Please design the metal pad that a sprung charger finger touches on a toy robot's chest. There are two on each robot, so 600,000 a year, and they should cost next to nothing.

The finger needs a flat landing of at least 3.5 × 2.5 mm and presses with 1 N. Current is 42 mA at 5 V.

The pad lies on a plastic skin 1.1 mm thick. Two upright slots go through the skin, each 1 mm wide and 2.1 high, with their middles 2.15 mm left and right of the pad's centre. Behind the skin there is a pocket, free to about 3.1 mm on either side of the centre. A 0.4 mm lead is soldered on from behind, before the toy is closed. The pad must stay put without glue and stay bright under children's fingers.

One stamping does all three jobs: landing, fastening and solder point. Brass C260, 0.2 mm thick, folds and solders easily, and nickel plating keeps the face bright. A progressive die suits the number.

The face is 4.1 × 3.1 mm with its corners cut by 0.45, which leaves the finger room to miss a little. From its left and right edges a tab, 1.9 mm wide, bends back through the slot with 0.1 mm to spare above and below.

Behind the skin each tab is folded outward by 0.55 mm. That clamps the pad, and the folded ends reach 3.0 mm from the centre, just inside the pocket. The lead is soldered to one of them. The tabs' outer faces are 4.9 mm apart, so 0.2 mm of slot stays open beside each for the fold to start.

CAD program (OpenSCAD, mm):

```openscad
// Charging contact.

$fn = 96;
eps = 0.01;

PLATE_SKIN = 1.1;
CONTACT_SIZE = [4.1, 3.1];
CONTACT_CORNER = 0.45;
CONTACT_T = 0.2;
CONTACT_BEND_R = 0.2;
TAB_W = 1.9;
TAB_FOLD = 0.55;
TAB_FOLD_R = 0.15;  // the fold's radius is that of the middle of the strip
TAB_X = CONTACT_SIZE[0] / 2 + CONTACT_BEND_R + CONTACT_T;  // outer face of a tab

TAB_DEPTH = PLATE_SKIN + CONTACT_T / 2;  // to the middle of a folded end

// Points of a quarter turn or less, from angle a to angle b
function arc(centre, radius, a, b, steps = $fn / 4) =
    [for (i = [0:steps])
        let (angle = a + (b - a) * i / steps)
        centre + radius * [cos(angle), sin(angle)]];

module cut_corners(width, height, corner) {
    x = width / 2;
    y = height / 2;
    polygon([
        [x - corner, -y], [x, -y + corner], [x, y - corner], [x - corner, y],
        [-x + corner, y], [-x, y - corner], [-x, -y + corner], [-x + corner, -y]
    ]);
}

// Side view of a tab: bent down from the plate, then folded outward
module tab() {
    half = CONTACT_SIZE[0] / 2;
    r = CONTACT_BEND_R;
    t = CONTACT_T;
    middle = TAB_X - t / 2;
    bend = [half, -r];
    fold = [middle + TAB_FOLD_R, -TAB_DEPTH + TAB_FOLD_R];
    polygon(concat(
        [[half - eps, t]],
        arc(bend, r + t, 90, 0),
        arc(fold, TAB_FOLD_R - t / 2, 180, 270),
        [[TAB_X + TAB_FOLD, -TAB_DEPTH + t / 2], [TAB_X + TAB_FOLD, -TAB_DEPTH - t / 2]],
        arc(fold, TAB_FOLD_R + t / 2, 270, 180),
        arc(bend, r, 0, 90),
        [[half - eps, 0]]
    ));
}

// Lies on z = 0; its tabs pass down through the chest plate and are folded outward.
module contact() {
    linear_extrude(CONTACT_T)
        cut_corners(CONTACT_SIZE[0], CONTACT_SIZE[1], CONTACT_CORNER);
    for (side = [0, 1])
        mirror([side, 0, 0])
            rotate([90, 0, 0])
                linear_extrude(TAB_W, center = true)
                    tab();
}

contact();
```
